A milking robot's steel tower needs a coloured front that carries the maker's sign and hides screws. Datum: the lower left fixing post, on the tower's flat face; x to the right, y up.

- Four posts tapped M6 stand at (0, 0), (585, −95), (585, 490) and (0, 585). They end 77 in front of the face.
- The tower reaches from x = −72 to 660 and has edges rounded by 50, which should be covered. Below y = 50 flat steel runs on to the right, past x = 672.
- A 30 mm cable hole goes through the face at (295, 610).
- To be hidden: screw heads 3.3 high at x 70 and 520, y 80, 310 and 540.
- The surroundings are hosed daily with acid and alkali. Colour must last.
- It carries only its own weight and the odd knock.
- Yearly need: 300.

This is a large, shallow, lightly loaded cover, about 750 × 850 mm overall. At 300 a year an injection mould of that size would never pay, so I thermoform it from ASA, which is coloured through and keeps its colour.

It is a tray 80 mm deep with a 3 mm wall, so its inside lands on the posts at 77 mm. Sides drafted by 5° let it off the mould, and an 18 mm radius round the front keeps the sheet from thinning at the edge. The outline's corners have 35 mm radii.

The rim reaches from x = −80 to 672 at the foot, past the tower on both sides, and from −62 to 656 at the top. So it covers the rounded edges, but for the last 10 mm near the top. It is trimmed to stand 0.5 mm off the flat steel, which leaves a line for sealant along the top, the foot and the right side below y = 50. Along the rest of the sides the steel rounds away and leaves a gap of 20 mm and more, too wide to seal, so hosed water gets in and would stand in the lower right corner. A half-round drain notch at the rim's lowest point, 20 mm wide and reaching 10 mm out from the steel, lets it out; the sealant stops at either side of it. The top edge also crosses the 30 mm cable hole and leaves 19 mm of it open to the hose. The panel needs no cable, so I've asked the designer of the tower's face to leave that hole out.

Four 9 mm holes take the M6 screws and leave the plastic room to grow. ASA grows about 0.08 mm per metre and kelvin more than steel: over the 897 mm between the farthest holes and 30 K that makes 2.2 mm. The usual 6.6 mm holes would give only 0.6 mm of play; these give 3 mm. Washers of 18 mm under the screw heads cover them. The screws are only nipped up, so that the sheet can slide, and a nylon patch on the thread keeps them from working loose. The hollow clears the screw heads behind without any relief.

The part in CadQuery (millimetres):

```python
"""Badge panel. The brief's datum, the lower left post, is at (-50, 950) here; z = 0 is the tower's flat face, and z points away from it."""

import math
import cadquery as cq

BADGE, BADGE_RADIUS, BADGE_DEPTH, BADGE_WALL = [(-130, 890), (622, 767), (606, 1497), (-112, 1615)], 35, 80, 3
BADGE_EDGE, BADGE_DRAFT = 18, math.radians(5)
BADGE_SCREWS = [(-50, 950), (535, 855), (535, 1440), (-50, 1535)]
BADGE_HOLE = 9  # under 18 mm washers; lets the plastic grow 1.5 each way at each M6 screw
DRAIN_X, DRAIN = 586, 20  # half-round notch at the rim's lowest point, kept free of sealant: place and diameter
SEAL_GAP = 0.5  # from the rim to the flat steel, closed with sealant along the top, the foot and the lower right side


def inset(corners, by):
    """Anticlockwise corners (x, y) with every side moved inward."""
    points, moved = [cq.Vector(*c) for c in corners], []
    for k, p in enumerate(points):
        a, b = (p - points[k - 1]).normalized(), (points[(k + 1) % len(points)] - p).normalized()
        p = p + (b - a) * (by / a.cross(b).z)
        moved.append((p.x, p.y))
    return moved


def outline(by, z):
    """The badge's rounded outline at a height, with every side moved inward."""
    points = inset(BADGE, by)
    sketch = cq.Sketch().polygon(points + points[:1]).vertices().fillet(BADGE_RADIUS - by)
    return sketch.moved(cq.Location(cq.Vector(0, 0, z)))


def badge_body(wall=0, below=0):
    """The body of the drafted shell, open at z = 0; with a wall, the room inside it."""
    rims = [
        outline(wall / math.cos(BADGE_DRAFT) + z * math.tan(BADGE_DRAFT), z)
        for z in (-below, BADGE_DEPTH - wall)
    ]
    return (
        cq.Workplane("XY")
        .placeSketch(*rims)
        .loft(ruled=True)
        .faces(">Z")
        .edges()
        .fillet(BADGE_EDGE - wall)
    )


panel = badge_body().cut(badge_body(BADGE_WALL, 5))

# sealant gap under the rim
panel = panel.cut(cq.Workplane("XY", origin=(246, 1191, 0)).rect(1000, 1000).extrude(SEAL_GAP))

# screw holes
panel = panel.cut(
    cq.Workplane("XY", origin=(0, 0, BADGE_DEPTH))
    .pushPoints(BADGE_SCREWS)
    .circle(BADGE_HOLE / 2)
    .extrude(-BADGE_WALL)
)

# up through the foot's wall
panel = panel.cut(
    cq.Workplane("XZ", origin=(DRAIN_X, BADGE[1][1], 0)).circle(DRAIN / 2).extrude(-20)
)

result = panel
```
